- Double-acting piston of an air gripper, 1,000 a year. 6 bar, 114 mm/s; 452 N forwards, 362 N back.
- Datum: rear face z = 0, resting on a stop 20 across; forwards is up.
- Cylinder: anodised 32 bore, smooth from z = 1.9. Front wall at z = 19.5, reached after 5.9 of travel, with a 16 bore for the rod and an O-ring at z = 22 to 24.7.
- Front air enters through a 1.6 hole at z = 18 and must never be covered.
- A fixed 7.97 tube runs through the middle, sealed by a 7.5 × 1.5 O-ring; the bore is sealed by a 28 × 2.
- Steel cam on the rod's end at z = 29: M12 × 1 stem 16.5 long, 12.94 pilot 3.3 long including an O-ring groove, 8.4 bore. The piston is screwed onto it from the rear, in place.
- A magnet ring 31 × 26 × 3, slit, travels along for the switches.

Head, rod and socket must run true to each other, so all are fine-turned in one chucking from 6061. Hard anodising lets the piston run straight in its bore, without a wear ring. The rod is then polished to Ra 0.4 for its seal.

The head is 31.85 across and 11 long, enough for the seal groove and the magnet groove with lands between. A 22 boss stands 2.6 beyond it and meets the front wall. The head then ends at z = 16.9, just short of the air hole's edge at 17.2, and air always has a ring-shaped space to act in.

The rod is 15.9 with a tapered end that leads it through the seal. A 13 socket centres the cam. Their contact ring, 13.6 to 14.9 across, is 29 mm², so 452 N presses it with 16 MPa.

Two 2.5 holes in the rear face take a pin spanner.

The part in OpenSCAD (millimetres):

```openscad
// Piston.

$fn = 96;
eps = 0.01;

EDGE = 0.3;  // broken edges
LEAD = 0.5;  // lead-in of seats and pilots
RAMP = 0.5;  // 20 degree lead-in for a seal: its depth a side,
RAMP_H = 1.4;  // and its length
RUN = 0.06;  // play of the cam's pilot in its socket; half of it is ground off the tube
SEAT = 0.1;  // play of anodised spigots and rods; the coats take up half of it
TAP_ROOM = 3;  // pitches drilled beyond a blind thread
STROKE = 4;  // of each jaw
WEDGE = 35;  // slope of the cam's heads against the axis
RATIO = tan(WEDGE);  // of a jaw's travel to the piston's
HEAD_PLAY = 0.1;  // of the cam's heads in the jaws' T-slots, both ground
LIFT = round(10 * (STROKE + HEAD_PLAY / cos(WEDGE)) / RATIO) / 10;  // of the piston
HOUSING_H = 22;
BODY_H = 36;
BODY_Z = HOUSING_H;
GUIDE_Z = BODY_Z + BODY_H;
// depth and width of a sliding seal's groove for each cord: squeezed 11 and 16%, to stroke at 1 bar
GLAND_2 = [1.78, 2.65];
GLAND_1_5 = [1.26, 2];
CAP_RING = [36, 1.5, 38, 1.6, 5.4, 3.5, 2.5, 7];
TUBE_D = 8;
TUBE_GROUND_D = TUBE_D - RUN / 2;
CAP_RING_Z = 2.5;
CAP_H = 7;
CAP_Z = BODY_Z + CAP_RING_Z + CAP_RING[1];
BORE = 32;
BORE_H = 30.5;
STEM_D = 16;  // piston rod
POCKET_Z = 3.5;
PISTON_Z = CAP_Z + CAP_H;
PISTON_PLAY = 0.15;  // in the bore
CAM_GAP = 0.5;  // under the cam's arms
PISTON_D = BORE - PISTON_PLAY;
PISTON_HEAD_H = 11;
PISTON_BOSS_D = 22;
PISTON_BORE = TUBE_D + 0.2;
PISTON_BOSS_H = BODY_Z + BORE_H - LIFT - PISTON_Z;
CAM_Z = GUIDE_Z + POCKET_Z + CAM_GAP;
PISTON_H = CAM_Z - PISTON_Z;
PISTON_SEAL_GROOVE = [BORE - 2 * GLAND_2[0], 2.2, GLAND_2[1]];
MAGNET_BORE = 26;
MAGNET_GROOVE = [MAGNET_BORE, 6.3, 3.15];
TUBE_SEAL_GROOVE = [TUBE_GROUND_D + 2 * GLAND_1_5[0], 2, GLAND_1_5[1]];
CAM_THREAD = [12, 1];
SOCKET_D = 13;
SOCKET_H = 3.5;
SOCKET_THREAD_H = 18;
// holes for a pin spanner
SPANNER_R = 11;
SPANNER_D = 2.5;
SPANNER_H = 3;

// corners: diameter, height and, where there is one, chamfer
PISTON_SKIN = [
    [PISTON_D, 0, EDGE],
    [PISTON_D, PISTON_HEAD_H, LEAD],
    [PISTON_BOSS_D, PISTON_HEAD_H],
    [PISTON_BOSS_D, PISTON_BOSS_H, EDGE],
    [STEM_D - SEAT, PISTON_BOSS_H],
    [STEM_D - SEAT, PISTON_H - RAMP_H],
    [STEM_D - SEAT - 2 * RAMP, PISTON_H]
];
PISTON_HOLLOW = [
    [PISTON_BORE, 0, EDGE],
    [PISTON_BORE, PISTON_H - SOCKET_THREAD_H - TAP_ROOM * CAM_THREAD[1]],
    [CAM_THREAD[0] - CAM_THREAD[1], PISTON_H - SOCKET_THREAD_H - TAP_ROOM * CAM_THREAD[1]],
    [CAM_THREAD[0] - CAM_THREAD[1], PISTON_H - SOCKET_THREAD_H],
    [CAM_THREAD[0], PISTON_H - SOCKET_THREAD_H],
    [CAM_THREAD[0], PISTON_H - SOCKET_H],
    [SOCKET_D, PISTON_H - SOCKET_H],
    [SOCKET_D, PISTON_H, EDGE]
];

function point(corner) = [corner[0] / 2, corner[1]];
function toward(a, b, distance) = a + distance * (b - a) / norm(b - a);

// The face that a turned piece is revolved from, with its corners chamfered.
module half_section(skin, bore) {
    corners = concat(skin, [for (i = [len(bore) - 1:-1:0]) bore[i]]);
    n = len(corners);
    polygon([
        for (i = [0:n - 1])
            let (
                p = point(corners[i]),
                before = point(corners[(i + n - 1) % n]),
                after = point(corners[(i + 1) % n]),
                size = corners[i][2]
            )
            each len(corners[i]) == 3
                ? [toward(p, before, size), toward(p, after, size)]
                : [p]
    ]);
}

// The face of a square groove that opens at the diameter mouth_d.
module groove_section(groove, mouth_d) {
    translate([min(groove[0], mouth_d) / 2, groove[1]])
        square([abs(groove[0] - mouth_d) / 2, groove[2]]);
}

module piston() {
    difference() {
        rotate_extrude()
            difference() {
                half_section(PISTON_SKIN, PISTON_HOLLOW);
                groove_section(PISTON_SEAL_GROOVE, BORE);
                groove_section(MAGNET_GROOVE, BORE);
                groove_section(TUBE_SEAL_GROOVE, TUBE_D);
            }
        for (a = [0, 180])
            rotate([0, 0, a])
                translate([SPANNER_R, 0, -eps])
                    cylinder(d = SPANNER_D, h = SPANNER_H + eps);
    }
}

piston();
```
